A bolt cutter's handles end in bare steel tube, and the user needs something to hold.

- The tube is 16 mm across, painted, cut square at the end and straight for the last 120 mm. Take that end as datum.
- One gloved hand pushes sideways with up to 555 N, and pulls the handles apart again after each cut.
- Keep it under 24 mm across, as the fingers of both hands share the space between the handles.
- It meets oil, rain and grit, and must cover the tube's sharp end.
- It goes on after painting, by hand, and must then stay put without loose parts.

There are two per tool, which makes 60,000 a year.

Oil rules out natural rubber, so the sleeve is NBR. It holds by its own stretch: the bore is moulded at 15 mm and goes over a 16 mm tube, about 7% larger, with no glue or clip.

It is 85 mm long, about the width of a palm, and 20 mm across as moulded. The even 2.5 mm wall cures evenly and keeps the grip slim. A 3 mm floor covers the tube's cut end, and a 2 mm hole in it lets the air out as the sleeve is pushed on.

The closed end is rounded to 5 mm for the palm, and the open lip to 1 mm. The outside is smooth, so it leaves a mould of two halves that part along its length. A core pin forms the bore.

The part in FreeCAD (millimetres):

```python
"""Grip. Its origin is the middle of its floor, where the tube ends; the vent lets the air out as it is pushed on."""

import FreeCAD as App
import Part
from FreeCAD import Vector

GRIP_D, GRIP_L, GRIP_END_R, GRIP_LIP_R = 20, 85, 5, 1
GRIP_BORE, GRIP_FLOOR, GRIP_VENT = 15, 3, 2  # as moulded; the bore is stretched over the tube

grip = Part.makeCylinder(GRIP_D / 2, GRIP_L, Vector(0, 0, -GRIP_FLOOR))
end_edges = [e for e in grip.Edges if e.CenterOfMass.z < -GRIP_FLOOR + 0.01]
grip = grip.makeFillet(GRIP_END_R, end_edges)
lip_edges = [e for e in grip.Edges if e.CenterOfMass.z > GRIP_L - GRIP_FLOOR - 0.01]
grip = grip.makeFillet(GRIP_LIP_R, lip_edges)

bore = Part.makeCylinder(GRIP_BORE / 2, GRIP_L)
vent = Part.makeCylinder(GRIP_VENT / 2, 2 * GRIP_L, Vector(0, 0, -GRIP_L))

result = grip.cut(bore).cut(vent)
Part.show(result)
```
